On each wheel axle of our robot a chain sprocket sits between two ball bearings. I need the ring that keeps it at its distance, one on each side, 40 a year in all.

The axle is 20 mm in diameter. One face of the ring bears on a bearing's inner ring, which is 20 mm inside and 27 mm outside; the bearing's seal begins just beyond that and mustn't be touched. The other face bears on the sprocket's 40 mm hub, or on a 20 x 28 mm shim. The distance between the two faces is 9 mm.

An M8 screw at the axle's end clamps the whole row, with up to 15 kN. Ring and axle turn together. Chain oil and some damp get in.

The ring is a plain turned piece: drilled and bored from 28 mm bar, parted off and faced. Stainless 303 turns well and needs no plating, which would alter the length.

The bore is 20.2 mm, so it slides over the axle without locating anything. The outside is 26 mm, which keeps the edge 0.5 mm inside the bearing's inner ring and off the seal.

That leaves (26² - 20.2²) x π / 4 = 210 mm² under the clamp. At 15 kN the stress is 71 MPa, well below yield. The length is 9 mm, and the two end faces are what matters: if they aren't parallel, the clamp bends the axle.

CAD program (FreeCAD, mm):

```python
"""Axle spacer."""

import FreeCAD as App
import Part
from FreeCAD import Vector

HULL_Y = 165
WALL = 5
INSIDE_Y = HULL_Y - WALL
INNER_Y = 120
AXLE_D = 20
BAY_Y = INNER_Y + WALL
LARGE_HUB = (40, 16)
SHIM = (20, 28, 1)  # DIN 988; its thickness is chosen to suit the welded walls
SPACER_D, SPACER_L = 26, (INSIDE_Y - BAY_Y - LARGE_HUB[1] - SHIM[2]) / 2


def make_ring(bore, outside, height):
    ring = Part.makeCylinder(outside / 2, height)
    hole = Part.makeCylinder(bore / 2, height + 2, Vector(0, 0, -1))
    return ring.cut(hole)


result = make_ring(AXLE_D + 0.2, SPACER_D, SPACER_L)
Part.show(result)
```
